At the end of a hollow robot wrist, a welding torch's collision sensor must be joined to the reducer that turns it, with 11 mm between their faces. On the reducer's side there are a 60 mm bore, six M4 threads on 72 mm starting at 30° and a 4 mm pin at radius 36, 195°; on the sensor's side a 45 mm spigot 2.2 long, six M4 screws on 68 mm starting at 0° and a 5 mm pin at radius 34, 15°, all seen from the torch. A 27 mm tube ends in the centre 7 mm from the reducer's face, under a liner's collar 30 across and 1.5 thick; the joint takes 20 N m of bending and 45 N m of peak torque amid spatter, a gauge 4 mm thick must find its zero at 180°, and 400 are made a year.

Two bolt circles only 2 mm apart, at radii of 36 and 34 mm, have to share one disc. Their screws are staggered by 30°, so each stands midway between two of the other set.

The disc is turned from stainless 303. Both faces are seats and can't be painted, and this steel cuts cleanly in a part full of small holes. The outside is 84 mm. A 59.96 mm spigot, 1.5 long, centres it in the reducer.

The reducer's M4 heads lie in counterbores 5 deep, below the sensor's face, with 6 mm of metal under them. The sensor's screws have threads through the full 11 mm. Both pin holes are reamed right through, so a pin can be pushed out from behind.

In the centre a 45 H7 seat, 4 deep, takes the sensor's spigot and leaves 1.8 mm below it for the 1.5 mm collar. The tube is pressed into the 27 mm bore. A 4 mm slot in the rim takes the gauge.

The part in CadQuery (millimetres):

```python
"""Tool flange."""

from math import cos, radians, sin
import cadquery as cq

CLEAR = {3: 3.4, 4: 4.5, 5: 5.5, 6: 6.6, 8: 9, 10: 11, 12: 13.5}
LEAD_IN = 0.5
FIT = 0.04  # what comes off a spigot that enters an H7 seat
MARK = 4  # width of the zero marks


def polar(r, angle):
    return r * cos(radians(angle)), r * sin(radians(angle))


def ring(pcd, count, start=0):
    return [polar(pcd / 2, start + 360 * k / count) for k in range(count)]


WAVE_D, OUTPUT_HOLES = 60, ring(72, 6, 30)
OUTPUT_DOWEL_D, OUTPUT_DOWEL_AT = 4, polar(36, -165)
J6_OUTPUT_X, FLANGE_FACE, FLANGE_D = 91, 102, 84
TOOL_PILOT, TOOL_HOLES = 45, ring(68, 6)  # tool face: pilot 45 H7, six M4 and a pin hole 5 H7
TOOL_DOWEL_D, TOOL_DOWEL_AT = 5, polar(34, 15)

TUBE_D = 27

FLANGE_HEIGHT, PILOT_DEPTH = FLANGE_FACE - J6_OUTPUT_X, 4
SPIGOT_HEIGHT = 1.5

spigot = (
    cq.Workplane("XY")
    .circle((WAVE_D - FIT) / 2)
    .extrude(-SPIGOT_HEIGHT)
    .faces("<Z")
    .edges()
    .chamfer(LEAD_IN)
)

flange = (
    cq.Workplane("XY")
    .circle(FLANGE_D / 2)
    .extrude(FLANGE_HEIGHT)
    .edges("%CIRCLE")
    .chamfer(LEAD_IN)
    .union(spigot)
)

result = (
    flange.copyWorkplane(cq.Workplane("XY", origin=(0, 0, FLANGE_HEIGHT)))
    # tube bore and tool pilot, with its lead-in
    .cboreHole(TUBE_D, TOOL_PILOT, PILOT_DEPTH)
    .faces(">Z")
    .edges(cq.selectors.RadiusNthSelector(0))
    .chamfer(LEAD_IN)
    # screws into the strain wave unit
    .pushPoints(OUTPUT_HOLES)
    .cboreHole(CLEAR[4], 7.5, FLANGE_HEIGHT - 6)
    # tool threads
    .pushPoints(TOOL_HOLES)
    .hole(4)
    # dowels
    .pushPoints([TOOL_DOWEL_AT])
    .hole(TOOL_DOWEL_D)
    .pushPoints([OUTPUT_DOWEL_AT])
    .hole(OUTPUT_DOWEL_D)
    # zero mark
    .pushPoints([(-FLANGE_D / 2 - 1, 0)])
    .slot2D(4 + MARK, MARK)
    .cutBlind(-4)
)
```
